Two small light-beam heads, one on each side of a cassette's seat, tell a wafer machine that the cassette is fully down. Each needs a holder. x counts outward from the seat's middle, y from the beam, z up from the seat plate (mm).

- Sensor head: M4 thread, 13 long, lead at its back. Its front belongs at x 70, z 3, looking at the other head.
- Seat plate: M3 threads at x 87, y ±9.5; the lead goes down through a hole at x 87, y 0. The plate ends at x 94.
- A guide rail ends at y −16, and a cassette stop begins at y +16.
- The cassette stays within x 68.
- The lead must not lie open to hands or cassettes.
- Wiped with isopropanol, with up to 20 N of push.
- Two a machine, 120 a year, left and right.

I want one piece for both sides, so the holder is the same toward either end and is simply turned round for the left. It is milled from 6061 and anodised black.

It fills the space from x 70 to 94 and is 28 mm long, which leaves 2 mm to rail and stop. The M4 bore enters the inner face 3 mm up, with 1 mm of metal below it. It runs 15 mm deep into a round pocket of 10 mm, sunk 12 mm from below. There the lead turns down into the seat plate, covered on all sides.

The two screws stand in line with this pocket, 19 mm apart, and their holes keep 2.8 mm of wall to it. Their heads are sunk in the 15 mm high outer part. The inner part rises to 21 mm and has a 2 mm chamfer on its inner edge.

The model, in CadQuery:

```python
"""Beam block. Its origin lies at x 82, y 0, z 0 of the seat."""

import cadquery as cq

SIDES = (-1, 1)
CLEAR = {2: 2.4, 3: 3.4, 4: 4.5, 5: 5.5, 6: 6.6, 8: 9}
COUNTERBORE = {3: 6.5, 4: 8, 5: 10, 6: 11}
SUNK = {m: m + 0.5 for m in COUNTERBORE}
WIRE_X = 87
BEAM_BLOCK = (24, 28, 15)
BEAM_RIB = (11.5, 21)
BEAM_X = 82
BEAM_Z = 3
BEAM_SCREW_DY = 9.5
BEAM_SENSOR = (4, 13)  # its beam lies so low that only a seated cassette breaks it


wide, long, high = BEAM_BLOCK
rib_x = BEAM_RIB[0] - wide / 2
block = (
    cq.Workplane("XZ")
    .polyline(
        [
            (-wide / 2, 0),
            (wide / 2, 0),
            (wide / 2, high),
            (rib_x, high),
            (rib_x, BEAM_RIB[1]),
            (-wide / 2 + 2, BEAM_RIB[1]),
            (-wide / 2, BEAM_RIB[1] - 2),
        ]
    )
    .close()
    .extrude(long / 2, both=True)
)
block = (
    block.copyWorkplane(cq.Workplane("XY", origin=(WIRE_X - BEAM_X, 0, high)))
    .pushPoints([(0, t * BEAM_SCREW_DY) for t in SIDES])
    .cboreHole(CLEAR[3], COUNTERBORE[3], SUNK[3])
)

# room for the lead
lead = cq.Workplane("XY", origin=(WIRE_X - BEAM_X, 0, 0)).circle(10 / 2).extrude(12)
sensor = (
    cq.Workplane("YZ", origin=(-wide / 2, 0, BEAM_Z))
    .circle(BEAM_SENSOR[0] / 2)
    .extrude(BEAM_SENSOR[1] + 2)
)

result = block.cut(lead).cut(sensor)
```
